Under this cover lies a robot's battery. Fitters open it from above; closed, it must keep hose water out. Dimensions run from the centre of the opening, x toward the rear.
- Opening: 352 (x) × 412 (y) mm in a flat steel plate.
- M8 tapped holes in that plate: at y ±219 for x 0, ±94.5 and ±189; at x ±189 for y ±43.8 and ±131.4.
- A flat gasket, 1.5 mm thick, is squeezed to 1.2.
- A breather with an M20 × 1.5 thread, 10 mm long, stands at x 108, y −150. It relieves the battery space at 0.1 bar.
- Room: upright hull walls at y ±234, a pedestal foot from x 206, the cover's nose at x −227.
- 200 are needed a year.

The pressure is small: 0.1 bar on 352 × 412 mm lifts with 1.45 kN, about 80 N for each of the 18 screws. A flat plate is therefore enough, and S235 cut by laser needs no tooling.

I make it 10 mm thick. The breather's 10 mm thread then has its full length in the plate, without a welded boss that could leak.

The outline is 404 × 464 mm, a lap of 26 mm all round the opening. The screw line runs in the middle of that lap, so the gasket has 13 mm on each side of it. The plate stays 2 mm clear of the hull walls and 4 mm clear of the pedestal. The screw holes are 9 mm, and the corners are rounded to 10 mm.

The model, in build123d:

```python
"""Front lid. The centre of the opening lies at x = -238, y = 0; the lid's upper face is z = 0."""

import math
from build123d import *

CLEAR = {3: 3.4, 4: 4.5, 5: 5.5, 6: 6.6, 8: 9, 10: 11, 12: 13.5, 16: 17.5}
SIDES = (-1, 1)
LID_T = 10
LID_LAP = 26
HATCHES = {"front": (-414, -62, 206, 8), "rear": (132, 604, 204, 8), "belly": (-16, 472, 192, 6)}  # from, to, half width, screws
BREATHER_AT = (-130, -150)
BOTTOM = (Align.CENTER, Align.CENTER, Align.MIN)
CUT = Mode.SUBTRACT
HOME = Location()


def outline(points):
    """A sketch through corners (x, y) or (x, y, radius or chamfer)."""
    corners, runs = [Vector(p[0], p[1]) for p in points], []
    for k, (p, point) in enumerate(zip(corners, points)):
        size = point[2] if len(point) > 2 else 0
        a, b = (corners[k - 1] - p).normalized(), (corners[(k + 1) % len(corners)] - p).normalized()
        half = math.radians(a.get_angle(b)) / 2
        back = size / math.tan(half) if size > 0 else -size
        runs.append((p + a * back, p + (a + b).normalized() * (size / math.sin(half) - size) if size > 0 else None, p + b * back))
    edges = []
    for (start, middle, end), following in zip(runs, runs[1:] + runs[:1]):
        if (start - end).length > 1e-6:
            edges.append(Edge.make_three_point_arc(start, middle, end) if middle else Edge.make_line(start, end))
        if (end - following[0]).length > 1e-6:
            edges.append(Edge.make_line(end, following[0]))
    return Face(Wire(edges))


def oblong(x0, x1, y0, y1, r=0):
    return outline([(x0, y0, r), (x1, y0, r), (x1, y1, r), (x0, y1, r)])


def spots(points, z=0):
    return [Pos(x, y, z) for x, y in points]


def plate(sketch, z0, z1, at=HOME, mode=Mode.ADD):
    extrude(at * Pos(0, 0, z0) * sketch, z1 - z0, dir=Plane(at).z_dir, mode=mode)


def disc(d, z0, z1, *places, mode=Mode.ADD):
    with Locations(*[p * Pos(0, 0, z0) for p in places or [HOME]]):
        Cylinder(d / 2, z1 - z0, align=BOTTOM, mode=mode)


def hole(d, depth, *places):
    disc(d, -depth, 0, *places, mode=CUT)


def hatch_outline(hatch, lap=0):
    x0, x1, half, _ = HATCHES[hatch]
    return oblong(x0 - lap, x1 + lap, -half - lap, half + lap, 10 if lap else 5)


def lid_screws(hatch):
    x0, x1, half, d = HATCHES[hatch]
    x0, x1, half = x0 - LID_LAP / 2, x1 + LID_LAP / 2, half + LID_LAP / 2
    count = round((x1 - x0) / (13 * d))
    return [(x0 + (x1 - x0) * k / count, s * half) for k in range(count + 1) for s in SIDES] + [(x, s * half * f) for x in (x0, x1) for s in SIDES for f in (0.2, 0.6)]


def lid_blank(hatch, t):
    plate(hatch_outline(hatch, LID_LAP), -t, 0)
    hole(CLEAR[HATCHES[hatch][3]], t, *spots(lid_screws(hatch)))


with BuildPart() as lid:
    lid_blank("front", LID_T)
    hole(20, LID_T, Pos(*BREATHER_AT))

result = lid.part
```
